The octagonal top of a welding positioner is a 15 mm steel plate, later faced to 13 mm, held in the middle by a round hub. Four of these pieces, set at right angles, stiffen it from below.

- Datum: the plate's underside and the table's centre.
- The hub's copper ring reaches out to a radius of 124 mm and must not be touched.
- A skirt hangs from the plate's rim. Its inner face is 390 mm from the centre, with a weld in the corner between them.
- A fixed brush holder passes 68 mm below the plate as the table turns.
- Fixture holes, 16 mm wide, lie 25 mm to each side of the piece's middle line and must stay open.
- Load: 2,000 N at the table's edge, 400 mm out, over one piece.
- We need 2,000 a year.

An upright strip gives the most stiffness for its weight, and a laser cuts it from 10 mm plate in one go. Tumbling takes off the burrs. I use S355 because the table takes knocks and clamp loads near its rim.

The strip runs from a radius of 135 mm, 11 mm clear of the copper ring, out to the skirt at 390 mm. It is 60 mm deep, so the brush holder passes 8 mm below. If it carried the edge load without any help from the plate, it would see 2,000 N x 265 mm over 6,000 mm³, or 88 MPa.

At 10 mm thick it leaves 12 mm to the edge of the fixture holes on each side, enough for a fillet weld that doesn't run into them. The upper outer corner is cut off by 10 x 10 mm, so the strip clears the weld between skirt and plate and lies flat.

CAD program (CadQuery, mm):

```python
"""Table rib, drawn lying flat: x runs outward from the table's centre, y upward with 0 at the plate's underside, and z through the thickness."""

import cadquery as cq

TABLE_FLATS = 800
SKIRT_T = 10
RIB_SPAN, RIB_H = (135, TABLE_FLATS / 2 - SKIRT_T), 60

a, b = RIB_SPAN

result = (
    cq.Workplane("XY")
    .polyline([(a, -RIB_H), (b, -RIB_H), (b, -10), (b - 10, 0), (a, 0)])
    .close()
    .extrude(SKIRT_T)
)
```
